Please draw the ornament that ends a parasol's shaft. Measure from the flat on which it sits, the dished top of a wooden cap; this flat is 50 mm across and lies 2.5 mm below the cap's rim.

The shaft, a 17.9 mm bamboo rod, comes through the flat and ends 19 mm above it. Your part has to hide that end and keep rain out of it. It is glued to the rod and to the cap. Nothing limits it upward except good sense: the parasol is carried in one hand and packed in a trunk, where this end gets knocked. It should look handmade and contrast with the pale cap. We need 5,000 a year.

The end grain of the rod must stay dry, so the bore is blind: 18 mm wide and 20 mm deep, with 1 mm free above the rod and 0.1 mm for glue.

Cherry gives the darker colour. It is turned from dowel and varnished, apart from the glued faces. From a 22 mm foot the profile swells to a 35 mm bulb at 22 mm height, so the wood is thickest about where the socket ends. Above that come a 32 mm shoulder, a 23 mm stem and a gently tapering knob, 52 mm tall in all. The inner corner at the stem and the knob's edge have 4 mm radii, which a round-nosed tool can follow and which leave no sharp edge to chip in the trunk.

The thin place is the foot, with a 2 mm wall. The cap's dish shields it.

The model, in CadQuery:

```python
"""Finial."""

import math
import cadquery as cq

BORE = 18
FINIAL_H, FOOT_D, BULB_D, BULB_Z = 52, 22, 35, 22
SHOULDER_D, SHOULDER_Z, STEM_D, STEM_Z = 32, 29, 23, 33
KNOB_D, KNOB_ROUND, BUTTON_D, BUTTON_H = 21, 4, 10, 1
FINIAL_SOCKET = 20

foot, equator, shoulder = (FOOT_D / 2, 0), (BULB_D / 2, BULB_Z), (SHOULDER_D / 2, SHOULDER_Z)
stem, knob = (STEM_D / 2, STEM_Z), (KNOB_D / 2, FINIAL_H - BUTTON_H)

# The lower bulb arc is upright at the equator, so its centre lies at that height
bulge = equator[0] - foot[0]
bulb_r = (bulge**2 + BULB_Z**2) / (2 * bulge)
bulb_mid = (equator[0] - bulb_r + math.sqrt(bulb_r**2 - (BULB_Z / 2) ** 2), BULB_Z / 2)

finial = (
    cq.Workplane("XZ")
    .moveTo(*foot)
    .threePointArc(bulb_mid, equator)
    .tangentArcPoint(shoulder, relative=False)
    .lineTo(*stem)
    .lineTo(*knob)
    .lineTo(BUTTON_D / 2 + BUTTON_H, FINIAL_H - BUTTON_H)
    .lineTo(BUTTON_D / 2, FINIAL_H)
    .lineTo(0, FINIAL_H)
    .lineTo(0, FINIAL_SOCKET)
    .lineTo(BORE / 2, FINIAL_SOCKET)
    .lineTo(BORE / 2, 0)
    .close()
    .revolve(360, (0, 0, 0), (0, 1, 0))
    .edges("%CIRCLE")
    .filter(lambda e: round(e.radius(), 3) in (stem[0], knob[0]))
    .fillet(KNOB_ROUND)
)

result = finial
```
